Moist exhaust gas rises from a bioreactor into a condenser that leans 25°, and the condensed water runs back the same way. Design the tube between lid and condenser. The datum is the floor of the lower socket.

- Lower socket: upright, 10.1 mm bore, 1.5 mm deep, with a 7 mm hole in its floor, which is 1 mm thick.
- Upper socket: 10.1 mm bore, 5 mm deep, leaning 25°, also with a 7 mm hole. Its floor's centre is 48.1 mm up and 11.0 mm aside, toward the lean.
- A loose clamping nut, 10.3 mm in bore and 11 mm long, rides on the tube. It rests 1.5 mm up and must lift by 4.5 mm.
- Gas: 1.5 L/min, against the returning water.
- Worst load: 25 N sideways, 138 mm up, when a hose is pushed on the condenser.
- Steam at 121 °C. Both joints are permanent.
- 300 a year.

Water has to run down where gas goes up, so the passage should have no step and no level stretch. A 10 x 1.5 mm tube of 316 fits both sockets, and its 7 mm bore meets their holes flush. At 1.5 L/min the gas rises at 25,000 / 38.5 = 650 mm/s.

One bend of 25° joins the two axes. Its radius is 20 mm, two diameters, which the thick wall takes easily. It begins 20 mm above the datum. The nut's top reaches 1.5 + 11 + 4.5 = 17 mm when lifted, so it stays on the straight part, where its 0.15 mm of play is enough.

Above the bend 21.6 mm are straight, 5 mm of them in the upper socket. The rest leaves room for the torch at the upper weld. The lower end is fused to its socket from inside, through the 7 mm hole, with the nut already on the tube. Outside, the nut slides only 20 - 12.5 = 7.5 mm clear before it meets the bend, and a bead there would keep it off its seat on the socket's rim.

The worst load bends the tube at its foot with 25 x 138 = 3,450 N mm. On a section modulus of 75 mm³ that gives 46 MPa, low for 316.

The part in build123d (millimetres):

```python
"""Condenser neck. Z = 0 is the lid's top face, 3.5 below the datum (the lower socket's floor); the neck leans toward +X."""

from math import cos, radians, sin
from build123d import *

LEAN = 25
NECK_D = 10
NECK_WALL = 1.5
NECK_RISE = 28
NECK_RUN = 26
NECK_BEND = 20
FOOT_FLOOR = 2.5
UNION_WEB = 1
CUT = Mode.SUBTRACT
NECK_END = (NECK_RUN * sin(radians(LEAN)), NECK_RISE + NECK_RUN * cos(radians(LEAN)))
NECK_PATH = [(0, FOOT_FLOOR + UNION_WEB), (0, NECK_RISE), NECK_END]
d = NECK_D
wall = NECK_WALL
radius = NECK_BEND
corners = NECK_PATH

with BuildPart() as body:
    with BuildLine(Plane.XZ):
        FilletPolyline(*corners, radius=radius)
    with BuildSketch(Plane.XY.offset(corners[0][1])):
        with Locations((corners[0][0], 0)):
            Circle(d / 2)
            if wall:
                Circle(d / 2 - wall, mode=CUT)
    sweep()

result = body.part
```
